A frame on a robot's deck holds pallets up on two rails, and at each of its corners an upright is needed, 800 a year in all. It stands at the end of a cross member of 50 mm square tube, 2 mm wall, that lies on the deck with its end 220 mm from the centreline; that end may be cut to suit. An 8 mm hole in the middle of its underside vents it. It carries a rail of the same tube, centred 195 mm from the centreline, with its underside 263 mm above the deck. The worst corner takes 2.8 kN down, and 0.38 kN sideways in braking at 315 mm above the deck. The frame is wiped down wet, so no joint may hold water.

Wet wiping points to stainless steel and closed joints, and the neighbours are 50 mm tube. The upright is the same 50 × 50 × 2 tube in 304, sawn to 263 mm, so the faces run flush.

Its foot is cut at 45°, long on the outer side, and meets a matching cut on the cross member. The weld closes both tubes at once, and the upright breathes through the cross member's vent hole. A square butt would leave an open tube end that needs a cap. The top is cut square and meets the rail's underside, which is flat over 42 mm only. Two of the upright's walls stand below the rail's rounded edges, with a gap of 0.5 mm inside and 4 mm outside, and the weld must fill that groove along its whole length to keep water out.

Strength is ample. The 374 mm² section carries 2.8 kN at 7 MPa. Taken as a free-standing post, braking bends it with 0.38 kN × 315 mm = 120 N·m on 5,700 mm³, another 21 MPa.

One mitre and one square cut make the whole part, and the same piece fits all four corners.

CAD program (CadQuery, mm):

```python
"""Pedestal leg.

It is drawn lying along x, with its middle at the origin: the foot is at -x, and the outer side faces -z. DECK_TOP and PEDESTAL_TOP are heights above the floor.
"""

import cadquery as cq

DECK_TOP = 480
TUBE = 50
TUBE_WALL = 2
TUBE_R = 4
PEDESTAL_TOP = 795
GRIP_T = 2
RAIL_Z0 = PEDESTAL_TOP - GRIP_T - TUBE
LEG = RAIL_Z0 - DECK_TOP


def square_bar(length, size, r):
    return cq.Workplane("XY").box(length, size, size).edges("|X").fillet(r)


tube = square_bar(LEG, TUBE, TUBE_R).cut(
    square_bar(LEG, TUBE - 2 * TUBE_WALL, TUBE_R - TUBE_WALL)
)

# The mitred foot is long on its -z side.
mitre = (
    cq.Workplane("XZ")
    .polyline([
        (-LEG / 2, -TUBE / 2),
        (-LEG / 2, TUBE / 2),
        (-LEG / 2 + TUBE, TUBE / 2),
    ])
    .close()
    .extrude(TUBE, both=True)
)

result = tube.cut(mitre)
```
